When a linear carriage is off its rail, this part stops the two upper rows of 3.175 mm balls dropping into the channel; on the rail it must touch neither balls nor rail. Heights are from the carriage's underside and distances from its centre plane: row centres 10.4 up and 7.4 out, rail top 10.7 up, channel roof 12.9 up, channel walls 6.9 out, and the steel rib that guards the far side of each row has its edge 8.77 up and 7.7 out. The steel body is 39.4 mm long, and the cap at each end has a slot 8.2 wide and 1.2 high, centred 12.3 up and 2.35 deep; it works in grease from -10 to +70 C and carries only the balls' weight, 300,000 a year.

Only the balls' weight rests on it, so a moulded acetal frame is enough. It fills the space between rail and roof, from 10.9 to 12.8 mm up, which leaves 0.2 mm over the rail.

Both long edges are hollowed to clear the balls by 0.15 mm. Each ends in a lower corner 5.74 mm out, 2.9 mm from the steel rib's edge, so a 3.175 mm ball can't pass. The core forms both edges, and the mould parts on the flat top.

Tabs 8 mm wide and 1 mm thick reach 2 mm into the caps' slots and hold the frame up. Their ends are chamfered 0.4 mm, since the last cap has to find them blind. The frame itself is 38.9 mm long. Warmed by 50 degrees, acetal grows about 0.2 mm over that length, and it has 0.5 mm in all. Two windows, 7 x 15.5 mm, open the middle.

The model, in build123d:

```python
"""Upper retainer. A frame under the roof whose edges keep both upper rows in"""

from math import cos, radians, sin
from build123d import *

RAIL_H = 15
BED_GAP = 4.3
RAIL_TOP = RAIL_H - BED_GAP
RAIL_GAP = 0.2  # rib, caps and retainers clear the rail by this
BALL_D = 3.175
CONTACT_ANGLE = 45
ROW_X, ROW_Y, ROW_MID = 7.4, 2.5, 7.9  # the loaded rows lie ROW_Y above and below ROW_MID
BALL_GAP = 0.15  # the retainers clear the balls by this
BODY_L = 39.4
ROOF = 12.9
TAB_L, TAB_W, TAB_T, TAB_CHAMFER = 2, 8, 1, 0.4
UPPER_W, UPPER_TOP, WINDOW_W, WINDOW_L, WINDOW_PITCH, WINDOW_R = 13.2, 12.8, 7, 15.5, 18, 1
END_PLAY = 0.25  # room at each end for the retainers to grow when warm
RETAINER_L = BODY_L - 2 * END_PLAY
ON_FLOOR = (Align.CENTER, Align.MIN)


def rows(shift=0):
    """Centres of the four loaded rows, moved outward along their contact lines."""
    x, y = ROW_X + shift * cos(radians(CONTACT_ANGLE)), ROW_Y + shift * sin(radians(CONTACT_ANGLE))
    return [(sx * x, ROW_MID + sy * y) for sx in (1, -1) for sy in (1, -1)]


with BuildPart() as retainer:
    with BuildSketch():
        with Locations((0, RAIL_TOP + RAIL_GAP)):
            Rectangle(UPPER_W, UPPER_TOP - RAIL_TOP - RAIL_GAP, align=ON_FLOOR)
        with Locations(*rows()):
            Circle(BALL_D / 2 + BALL_GAP, mode=Mode.SUBTRACT)
    extrude(amount=RETAINER_L / 2, both=True)
    with Locations((0, UPPER_TOP - TAB_T / 2)):
        Box(TAB_W, TAB_T, BODY_L + 2 * TAB_L)
    ends = retainer.faces().sort_by(Axis.Z)
    chamfer([edge for end in (ends[0], ends[-1]) for edge in end.edges().sort_by(Axis.Y)[:3]], TAB_CHAMFER)
    with BuildSketch(Plane.XZ):
        with GridLocations(0, WINDOW_PITCH, 1, 2):
            RectangleRounded(WINDOW_W, WINDOW_L, WINDOW_R)
    extrude(amount=-ROOF, mode=Mode.SUBTRACT)

result = retainer.part
```
